This plate is the base of a small four-wheeled car that carries a live rat. Everything else hangs from it or stands on it. Datum: the car's middle, x forward, y left.

- Tyres: 66 mm diameter, 26 wide, centred at (±39, ±62.5), axles 12 below the plate's underside.
- Four motor brackets below, 15 × 5 mm tops centred at (±59.5, ±22.1), each with two M3 screws at ±4.2 along x. Each brings up to 0.53 N m about x; each screw clamps with 420 N under a 7 mm washer.
- Posts for the platform above: M3 at (±79, ±49) and (0, ±53).
- Circuit board below: M3 on a 37 mm square at the middle.
- Tail skid: M3 at (−83, 0).
- A 15.3 × 2.6 mm plug must pass down at (55, 0), and supply leads at (−55, 0).
- A USB socket above ends at x = 105 and must not be what hits a wall.
- Dry indoor use; 10 a year.

The plate is flat with many holes and ten are needed, so it is laser-cut from acrylic sheet.

Thickness comes from the brackets. If a strip only as wide as a bracket, less its two holes, takes 0.53 N m, 3 mm sheet sees 530/(8.6 × 9/6) = 41 MPa, against a strength near 70. A 2 mm sheet would see 92.

The outline is 216 mm long, so its round nose stands 3 mm ahead of the USB socket. Side recesses at y = ±44 clear the tyres' inner faces by 5.5 mm, and their ends clear the tread by 4.3 mm at the plate's level. An 8 mm tab runs out between the wheels of each side to carry the middle post.

Bracket holes are 3.2 mm to place the drives closely; other screws get 3.4. The two lead holes are 16 mm, which passes the plug's 15.5 mm diagonal. Corners are rounded to 1.5 mm. Four spare M3 holes sit at the tail.

The model, in FreeCAD:

```python
"""Lower deck."""

import FreeCAD as App
import Part
from FreeCAD import Vector

WHEELBASE = 78
WHEELS = [("front left", 1, 1, 20), ("front right", 1, -1, 15), ("rear left", -1, 1, 50), ("rear right", -1, -1, 34)]
CASE_W = 18.8
MOUNT_X = 20.5
MOTOR_Y = 34
M3_CLEAR = 3.4
M3_CLOSE = 3.2
DECK_T = 3
DECK_L = 216
DECK_CORNER = 1.5
EAR_X, EAR_Y, RECESS_Y, DECK_TAB_W, DECK_TAB_Y = 74, 60, 44, 8, 61
WIRE_HOLE_X, WIRE_HOLE_D = 55, 16
SPARE_HOLES = [(x, y) for x in (-86, -97) for y in (-15, 15)]
END_SPACER, MID_SPACER = (79, 49), (0, 53)
SPACERS = [(x, side * y) for x, y in (END_SPACER, MID_SPACER, (-END_SPACER[0], END_SPACER[1])) for side in (1, -1)]
BLOCK_T = 5
BLOCK_PITCH = 8.4
BLOCK_X, BLOCK_Y = WHEELBASE / 2 + MOUNT_X, MOTOR_Y - CASE_W / 2 - BLOCK_T / 2
BLOCK_SCREWS = [(end * BLOCK_X + k * BLOCK_PITCH / 2, side * BLOCK_Y) for _, end, side, _ in WHEELS for k in (1, -1)]
SKID_X = -78
SKID_HOLE = 5
SKID_SCREW = (SKID_X - SKID_HOLE, 0)
DRIVER_PITCH = 37
DRIVER_SCREWS = [(i * DRIVER_PITCH / 2, j * DRIVER_PITCH / 2) for i in (1, -1) for j in (1, -1)]


def arc(*points):
    return Part.Arc(*[Vector(x, y, 0) for x, y in points]).toShape()


def lines(*points):
    return Part.makePolygon([Vector(x, y, 0) for x, y in points]).Edges


def deck_outline():
    """Round ends, a recess for each wheel and a tab between the wheels of each side."""
    half, tab = DECK_L / 2, DECK_TAB_W / 2
    tab_y = DECK_TAB_Y - tab
    edges = [arc((EAR_X, -EAR_Y), (half, 0), (EAR_X, EAR_Y))]
    edges += lines((EAR_X, EAR_Y), (EAR_X, RECESS_Y), (tab, RECESS_Y), (tab, tab_y))
    edges.append(arc((tab, tab_y), (0, DECK_TAB_Y), (-tab, tab_y)))
    edges += lines((-tab, tab_y), (-tab, RECESS_Y), (-EAR_X, RECESS_Y), (-EAR_X, EAR_Y))
    edges.append(arc((-EAR_X, EAR_Y), (-half, 0), (-EAR_X, -EAR_Y)))
    edges += lines((-EAR_X, -EAR_Y), (-EAR_X, -RECESS_Y), (-tab, -RECESS_Y), (-tab, -tab_y))
    edges.append(arc((-tab, -tab_y), (0, -DECK_TAB_Y), (tab, -tab_y)))
    edges += lines((tab, -tab_y), (tab, -RECESS_Y), (EAR_X, -RECESS_Y), (EAR_X, -EAR_Y))
    return Part.Face(Part.Wire(edges))


def holes(points, diameter):
    return [Part.makeCylinder(diameter / 2, DECK_T, Vector(x, y, 0)) for x, y in points]


deck = deck_outline().extrude(Vector(0, 0, DECK_T))

# Upright edges at the corners, without those where the tab sides run into their round ends
upright = [e for e in deck.Edges if e.BoundBox.ZLength > DECK_T / 2]
corners = [
    e for e in upright
    if abs(e.CenterOfMass.x) > DECK_TAB_W / 2 + 1 or abs(e.CenterOfMass.y) < RECESS_Y + 1
]
deck = deck.makeFillet(DECK_CORNER, corners)

deck = deck.cut(
    holes([*SPACERS, *DRIVER_SCREWS, SKID_SCREW, *SPARE_HOLES], M3_CLEAR)
    + holes(BLOCK_SCREWS, M3_CLOSE)
    + holes([(WIRE_HOLE_X, 0), (-WIRE_HOLE_X, 0)], WIRE_HOLE_D)
)

result = deck
Part.show(result)
```
